We need a pinion between a small gear motor and the wheel that drives a submarine's dive tank. It runs in dry air, for some seconds at a time, on 25 boats a year.

The wheel is brass, with 36 teeth of module 0.8 and 20 degrees. The shafts lie 24 mm apart. Between the two plates that hold them there are 11 mm; measured from the tank's plate, the wheel's teeth lie from 1 to 5.5 mm. The motor's 4 mm shaft comes from the other plate, reaches to 2.5 mm, and has a flat 0.4 mm deep all along. The motor gives 0.09 N m, and about 0.16 at its peak, in both directions. The pinion must come off for a change of motor.

A distance of 24 mm at module 0.8 makes 60 teeth in all, so this gear has 24.

The peak puts 0.16/0.0096 = 17 N on a tooth. At the wheel's width of 4.5 mm that is 17/(4.5 × 0.8 × 0.34) = 14 MPa at the root, so brass C360 will do, and it hobs cleanly. The teeth are cut with the blank held on its reamed 4.02 mm bore, so that they run true to the shaft.

To come off again it needs a screw on the shaft's flat, and the teeth leave no place for one. A 12 mm hub therefore runs on toward the motor, with an M3 grub screw 7 mm from the toothed end. The whole is 9.5 mm long. Starting at 1 mm, it ends 0.5 mm short of the motor's plate.

The model, in FreeCAD:

```python
"""Tank pinion."""

import math
import FreeCAD as App
import Part
from FreeCAD import Vector

SHAFT_D = 4
MODULE = 0.8
PINION_TEETH = 24
BACKLASH = 0.08
TOOTH_W = 4.5
GEAR_HUB_D = 12
PINION_L, PINION_SCREW = 9.5, 7


def polar(radius, angle):
    return Vector(radius * math.cos(math.radians(angle)), radius * math.sin(math.radians(angle)), 0)


def spur_gear(teeth):
    """Involute teeth of 20 degrees, one of them on +x."""
    pitch = MODULE * teeth / 2
    base, root, tip = pitch * math.cos(math.radians(20)), pitch - 1.25 * MODULE, pitch + MODULE

    def half(r):
        involute = [math.tan(a) - a for a in (math.radians(20), math.acos(min(base / r, 1)))]
        return math.degrees((math.pi * MODULE / 2 - BACKLASH) / (2 * pitch) + involute[0] - involute[1])

    radii = [root, *(max(base, root + 0.2) + (tip - max(base, root + 0.2)) * k / 4 for k in range(5))]
    points = [polar(r, 360 * k / teeth + side * half(r)) for k in range(teeth) for side in (-1, 1) for r in radii[::-side]]
    return Part.Face(Part.makePolygon(points + points[:1]))


PINION_BORE = SHAFT_D + 0.02

pinion = spur_gear(PINION_TEETH).extrude(Vector(0, 0, TOOTH_W))
pinion = pinion.fuse(Part.makeCylinder(GEAR_HUB_D / 2, PINION_L)).removeSplitter()
pinion = pinion.cut(Part.makeCylinder(PINION_BORE / 2, PINION_L + 2, Vector(0, 0, -1)))
pinion = pinion.cut(Part.makeCylinder(3 / 2, GEAR_HUB_D, Vector(0, 0, PINION_SCREW), Vector(1, 0, 0)))

result = pinion
Part.show(result)
```
